The arm of a bench microscope joins the base to the optics and carries the focus drive. Distances are from the vertical light axis, heights from the arm's foot face.

- Foot: four M4 screws from below, 100 and 118 mm behind the axis, 11 mm either side.
- Focus guide and stop bar, 34 mm wide: flat upright seat 90 mm behind the axis, heights 1 to 107. Four M3 screws from inside the arm hold the guide, 12 mm either side at heights 16 and 90; two M3 screws from the front hold the bar, 13 mm either side at height 103.
- Focus pinion: two bushes for 10.5 mm bores, on a cross axis 98 mm behind and 52.5 high. The pinion meets a rack in front of the arm.
- Viewing head: rests at height 186 and turns about the axis. Its 43 mm dovetail lip is held by three radial M4 screws at height 181.
- Nosepiece: seat at height 174, three M3 screws on a 19 mm radius. Light passes through.
- Load: 50 N lifting the head 115 mm in front of the axis.
- The pinion is enclosed but reachable for assembly.
- 2,000 a year.

The arm has to reach from a foot 100 mm behind the light to a ring around it, and house a pinion on the way. At 2,000 a year I die-cast it in A380 as a channel open to the rear, so the pinion can be reached and a separate cover closes it.

The front wall is 3 mm. The side walls are 2.5 mm at the back and thicken forward with the draft. Thick pads inside them give each bush about 8 mm of seat.

The neck behind the ring is the weak place: 10 mm high, section modulus about 267 mm³. The lift gives 50 × 145 / 267 = 27 MPa, against a yield near 160 MPa.

Foot, ring faces and guide seat carry machining stock and are milled. Both bush seats are reamed in one line, so the pinion runs true. A window through the front wall lets the rack reach it.

CAD program (build123d, mm):

```python
"""Arm. The light runs up the z axis and the arm stands behind it, toward -x. The foot face is at z = 70."""

import math
from collections import namedtuple
from build123d import *

X, Y, Z = Vector(1, 0, 0), Vector(0, 1, 0), Vector(0, 0, 1)
CUT, KEEP = Mode.SUBTRACT, Mode.INTERSECT
SIDES = (-1, 1)
STOCK = 0.4
PITCH = {2: 0.4, 2.5: 0.45, 3: 0.5, 4: 0.7, 5: 0.8}
Bore = namedtuple("Bore", "at along d depth tap tap_depth sink ream flat", defaults=(0, 0, 0, 0, False))


def tan(degrees):
    return math.tan(math.radians(degrees))


def polar(r, degrees, z=0):
    return Vector(r * math.cos(math.radians(degrees)), r * math.sin(math.radians(degrees)), z)


def at(point, z=Z, x=None):
    return Plane(origin=point, x_dir=x, z_dir=z).location


def tapped(point, along, m, depth):
    return Bore(Vector(point), along, round(m - PITCH[m], 2), depth + 3 * PITCH[m], m, depth)


def clear(point, along, m, depth, sunk=False):
    return Bore(Vector(point), along, m + 0.4, depth, sink=round(2.24 * m + 0.1, 1) * sunk)


BASE_TOP = 70
SHELL = 2
ARM_BOLTS = [(x, s * 11) for x in (-118, -100) for s in SIDES]
ARM_BACK, ARM_FRONT, ARM_W, ARM_DRAFT, ARM_WALL = -127, -90.5, 40, 0.7, 3
ARM_OUTER_R, ARM_BEND_Z, ARM_NECK = 92, 178, (-34, 243)
CHEEK = [(-78, BASE_TOP - 1), (-82, 92), (-82, 134), (ARM_FRONT, 146)]
RING_D, RING_Z, HEAD_Z, RING_FLOOR, RING_BORE = 61, 244, 256, 3.5, 49
COVER_BOLTS = (86, 158.5)
CLAMP_Z, CLAMP_ANGLE = 251, 255
KNOB_X = -98
KNOB_Z = 122.5
BUSH_SEAT = 10.5
BUSH_Y = (12.5, 20.6)
GUIDE_BACK = -90
GUIDE_W = 34
GUIDE_Z = (71, 169)
BAR_H = 8
BAR_BOLT_Y = 13
GUIDE_BOLTS = [(s * 12, z) for z in (86, 160) for s in SIDES]
BOWL_BOLTS = [polar(19, a) for a in (0, 110, 250)]
CLAMP_HOLES = [tapped(polar(RING_D / 2, CLAMP_ANGLE + a, CLAMP_Z), -polar(1, CLAMP_ANGLE + a), 4, 8) for a in (0, 130, 230)]
BAR_HOLES = [tapped((GUIDE_BACK, s * BAR_BOLT_Y, GUIDE_Z[1] + BAR_H / 2), -X, 3, 5) for s in SIDES]
ARM_HOLES = [
    *[tapped((x, y, BASE_TOP), Z, 4, 8.5) for x, y in ARM_BOLTS],
    *[clear((GUIDE_BACK, y, z), -X, 3, 5) for y, z in GUIDE_BOLTS],
    *[tapped((ARM_BACK + SHELL, 0, z), X, 3, 7.5) for z in COVER_BOLTS],
    *[clear(p + Z * (RING_Z + RING_FLOOR), -Z, 3, 5, True) for p in BOWL_BOLTS],
    *CLAMP_HOLES, *BAR_HOLES,
    Bore(Vector(KNOB_X, BUSH_Y[1], KNOB_Z), -Y, BUSH_SEAT - 0.3, 44, ream=BUSH_SEAT)]


def turned(z, outside, bore=(), edge=0.3):
    """A round piece from z upward. A step is (diameter, up to z), a cone (diameter, diameter, up to z). Square corners are broken."""
    def corners(steps):
        lows = [z, *(step[-1] for step in steps)]
        return [Vector(d / 2, h) for low, step in zip(lows, steps) for d, h in ((step[0], low), (step[-2], step[-1]))]

    top, inside = outside[-1][-1], corners(bore or [(0, outside[-1][-1])])
    ring = corners(outside) + inside[::-1]
    ring = [p for p, q in zip(ring, ring[1:] + ring[:1]) if p != q]
    points = []
    for before, p, after in zip(ring[-1:] + ring, ring, ring[1:] + ring[:1]):
        a, b = p - before, after - p
        square = edge and p.X and (p.Y in (z, top) or p not in inside) and a.normalized().cross(b.normalized()).Z > 0.999 and min(a.length, b.length) > 2.5 * edge
        points += [p - a.normalized() * edge, p + b.normalized() * edge] if square else [p]
    with BuildPart() as piece:
        with BuildSketch(Plane.XZ):
            Polygon(*points, align=None)
        revolve(axis=Axis.Z)
    return piece.part


def drill(holes):
    for h in holes:
        d = h.ream or h.d
        wide = h.tap or d
        steps = [(h.sink, wide, (h.sink - wide) / 2)] * bool(h.sink) + [(h.tap, h.tap_depth)] * bool(h.tap)
        add(at(h.at, h.along) * turned(-0.5, [(h.sink or wide, 0), *steps, (d, h.depth), (d, 0, h.depth + 0.3 * d * (not h.flat))], edge=0), mode=CUT)


def block(x, y, z, draft=0, r=0, tip=0):
    """A block between two x, two y and two z; it narrows by draft from the first z to the second, where tip rounds it."""
    with BuildPart() as piece:
        with BuildSketch(Plane.XY.offset(z[0])), Locations((sum(x) / 2, sum(y) / 2)):
            RectangleRounded(abs(x[1] - x[0]), abs(y[1] - y[0]), r) if r else Rectangle(abs(x[1] - x[0]), abs(y[1] - y[0]))
        extrude(amount=z[1] - z[0], taper=draft)
        if tip:
            fillet(piece.edges().group_by(Axis.Z)[-(z[1] > z[0])], tip)
    return piece.part


def post(x, y, d, tip, root, draft=1):
    """A round boss or core pin, d across at its tip."""
    wide = d + 2 * abs(root - tip) * tan(draft)
    return Pos(x, y) * (turned(tip, [(d, wide, root)], edge=0) if tip < root else turned(root, [(wide, d, tip)], edge=0))


def both(width):
    return -width / 2, width / 2


def arm_side(skin=0):
    """The arm from the side, or what lies a skin's thickness under its back."""
    neck_x, neck_z = ARM_NECK
    with BuildPart() as body:
        with BuildSketch(Plane.XZ):
            with BuildLine():
                FilletPolyline((ARM_BACK + skin, BASE_TOP - STOCK), (ARM_BACK + skin, 251 - skin), (-15, 254.5 - skin), radius=ARM_OUTER_R - skin)
                Polyline((ARM_BACK + skin, BASE_TOP - STOCK), *CHEEK, (ARM_FRONT, ARM_BEND_Z))
                TangentArc((ARM_FRONT, ARM_BEND_Z), ARM_NECK, tangent=(0, 1))
                Polyline(ARM_NECK, (-15, neck_z + (-15 - neck_x) * tan(ARM_DRAFT)), (-15, 254.5 - skin))
            make_face()
        extrude(amount=ARM_W, both=True)
    return body.part


def before_arm(wall=0):
    """All that lies in front of the arm and under it, and so far into its front wall."""
    neck_x, neck_z = ARM_NECK
    with BuildPart() as room:
        with BuildSketch(Plane.XZ):
            with BuildLine():
                arc = TangentArc((ARM_FRONT - wall, ARM_BEND_Z), (neck_x, neck_z + wall), tangent=(0, 1))
                Polyline(arc @ 1, (90, neck_z + wall + (90 - neck_x) * tan(ARM_DRAFT)), (90, 0), (ARM_FRONT - wall, 0), arc @ 0)
            make_face()
        extrude(amount=90, both=True)
    return room.part


def wedge(x0, x1, width, draft, z=(0, 300)):
    """A slab across y that widens by draft from x0 to x1."""
    with BuildPart() as slab:
        with BuildSketch(Plane.XY.offset(z[0])):
            grown = width / 2 + abs(x1 - x0) * tan(draft)
            Polygon((x0, -width / 2), (x1, -grown), (x1, grown), (x0, width / 2), align=None)
        extrude(amount=z[1] - z[0], dir=Z)
    return slab.part


def between_cheeks():
    return wedge(ARM_FRONT, -70, GUIDE_W + 1.2, 2, (0, 150))


def arm_channel(gap=0):
    with BuildPart() as channel:
        add(wedge(ARM_BACK - 1, -20, ARM_W - 5 - 2 * gap, -1))
        split(bisect_by=Plane((ARM_BACK, 0, 76 + gap), z_dir=(-tan(1.3), 0, 1)))
        add(post(0, 0, RING_BORE + 7 + 2 * gap, 200, 300, 0), mode=CUT)
    return channel.part


def ring_core():
    return turned(RING_Z - 2, [(19, 20, RING_Z + RING_FLOOR), (RING_BORE, RING_BORE + 2, HEAD_Z + 14)], edge=0)


def rack_window():
    return at((0, 0, KNOB_Z + 1.5), X, Y) * block(both(15), both(60), (GUIDE_BACK + 1, ARM_FRONT - ARM_WALL - 0.5), 3, 3)


def arm_casting():
    with BuildPart() as channel:
        add(arm_channel())
        add(before_arm(ARM_WALL), mode=CUT)
        add(wedge(-92, -25, 2, 1) & arm_side(SHELL + 0.2) & block((-92, 0), both(9), (195, 260)), mode=CUT)  # web under the cover
        add([at((0, 0, z), X) * post(0, 0, 6, ARM_BACK + SHELL, ARM_FRONT) for z in COVER_BOLTS], mode=CUT)
        add([at((0, s * (BUSH_Y[0] + 4), KNOB_Z), X, Y) * block(both(8.4), both(19), (ARM_FRONT, KNOB_X - 9), 1.5) for s in SIDES], mode=CUT)  # pads for the bushes
    with BuildPart() as arm:
        add(arm_side())
        add(wedge(ARM_BACK, 0, ARM_W, ARM_DRAFT), mode=KEEP)
        fillet(arm.edges().filter_by(Axis.Z).group_by(Axis.X)[0], 1.2)
        add(post(0, 0, RING_D, RING_Z - 2, HEAD_Z + 2, 0) - before_arm())
        for s in SIDES:
            split(bisect_by=Plane((0, 0, HEAD_Z + 2 * STOCK), z_dir=(s * tan(ARM_DRAFT), 0, 1)), keep=Keep.BOTTOM)
        add([channel.part, between_cheeks(), ring_core()], mode=CUT)
        add(block((ARM_FRONT, GUIDE_BACK + STOCK), both(GUIDE_W - 3), (GUIDE_Z[0], GUIDE_Z[1] + BAR_H)))  # seat of the guide
        add(rack_window(), mode=CUT)
    return arm.part


with BuildPart() as arm:
    add(arm_casting())
    add(block((-140, 40), both(70), (BASE_TOP, HEAD_Z)), mode=KEEP)
    add(block((-RING_D / 2 - 0.5, 40), both(70), (RING_Z - 5, RING_Z)), mode=CUT)
    add(block((GUIDE_BACK, GUIDE_BACK + 1), both(GUIDE_W), (BASE_TOP, ARM_BEND_Z)), mode=CUT)
    drill(ARM_HOLES)

result = arm.part
```
